Wanted: the floor and side walls of the left mix tank in an ice cream machine, 300 a year. Separate plates close its ends.

Datum: tank's middle line x = 0, positive towards the machine's middle; front end plate's inner face y = 0; underside of the floor z = 0.

- The end plates' inner faces are 400 apart.
- The tank hangs in a deck opening 176.2 wide, to which it is welded. The deck's top is at z = 220, and spills on it must not run into the tank.
- It holds at least 12 litres to the brim.
- An upright 25 mm tube passes the floor at (0, 120), and a 20 mm feed pipe at (36, 283). Both are welded in.
- A 12 mm copper cooling pipe is brazed under the floor.
- Inside corners along the floor: radius 10 or more, for the brush.
- Milk, cleaner, 3 to 60 °C.

Floor and walls are one sheet of 1.5 mm stainless 304, laser-cut with its two holes and bent into a U, each corner round a 30 mm bar. That leaves no seam along the floor, where milk would collect. Afterwards it is pickled.

The U is 176 wide, which leaves 0.1 each side in the deck's opening. Bent and welded sheet strays by more than that, so the tank is dressed to the opening before it is welded in. It is 228 high, so the rim stands 8 above the deck and keeps spills out. Inside, 173 × 226.5 × 400 mm makes 15.6 litres after the corners.

The lower corners have an inside radius of 15. Between them 143 mm of the floor stays flat, so that the cooling pipe touches it along its length. The thin wall also helps the cold through.

The holes are 25.2 and 20.4, a close fit for welding the 25 and 20 mm pipes.

CAD program (CadQuery, mm):

```python
"""Left tank. The front end plate's inner face, y = 0 in the brief, is at y = 50 here."""

import cadquery as cq

CYL_X = 60
FEED_Y = 333
TANK_X = 96
TANK_W = 176
TANK_Y = (50, 450)
TANK_Z = 1340
TANK_RIM = 1568
TANK_T = 1.5
TANK_R = 16.5
STIR_Y = 170


def holes(d, places, z0=-20, z1=20):
    return cq.Workplane("XY", origin=(0, 0, z0)).pushPoints(places).circle(d / 2).extrude(z1 - z0)


def tank_block(inset=0):
    return (
        cq.Workplane("XY", origin=(0, TANK_Y[0], inset))
        .box(
            TANK_W - 2 * inset,
            TANK_Y[1] - TANK_Y[0],
            TANK_RIM - TANK_Z - inset,
            centered=(True, False, False),
        )
        .edges("|Y and <Z")
        .fillet(TANK_R - inset)
    )


result = (
    tank_block()
    .cut(tank_block(TANK_T))
    .cut(holes(25.2, [(0, STIR_Y)]))
    .cut(holes(20.4, [(TANK_X - CYL_X, FEED_Y)]))
)
```
